- Ties the two side plates of a free-standing control console and keeps the console from tipping.
- Datum: middle of the console's front edge, on the floor; y runs back.
- The side plates' inner faces are at x = ±208.
- Keep 10 clear of the floor.
- Above, a sloping sheet has its underside at z = 21.8 + 0.318 y. A steel bar lies on the part at z = 40, from y = 160 to 260.
- The console stands on feet at y = 24 and wheels at y = 360, 75 across.
- An operator may push it backward at 1.3 m height.
- 40 a year.

Weight that lies low and well ahead of the wheels resists a backward push best. I fill the room under the sheet with 30 mm S235 plate, from z = 10 to 40. It is plasma-cut, welded between the side plates and painted.

The front edge is at y = 62. There the sheet is 41.5 above the floor; a plate of this thickness can hardly go further forward. The back edge, at 260, ends with the bar and stays 62 mm clear of the wheels.

The plate is 416 wide up to y = 130 and narrows to 260 at the back.

It weighs 72,200 × 30 × 7.85 × 10⁻⁶ = 17 kg, centred 207 mm ahead of the wheels' axis. That is 34 N m, or 26 N more push at 1.3 m before the feet lift.

The part in CadQuery (millimetres):

```python
"""Console sole. x and y are as in the brief; z = 0 is the plate's underside, 10 above the floor."""

import cadquery as cq

CONSOLE_W = 440
CONSOLE_SOLE = (62, 130, 260)
SOLE_T = 30

CHEEK_T = 12

(front, waist, back), side = CONSOLE_SOLE, CONSOLE_W / 2 - CHEEK_T
half = [(side, front), (side, waist), (back / 2, back)]

result = (
    cq.Workplane("XY")
    .polyline(half + [(-x, y) for x, y in half[::-1]])
    .close()
    .extrude(SOLE_T)
)
```
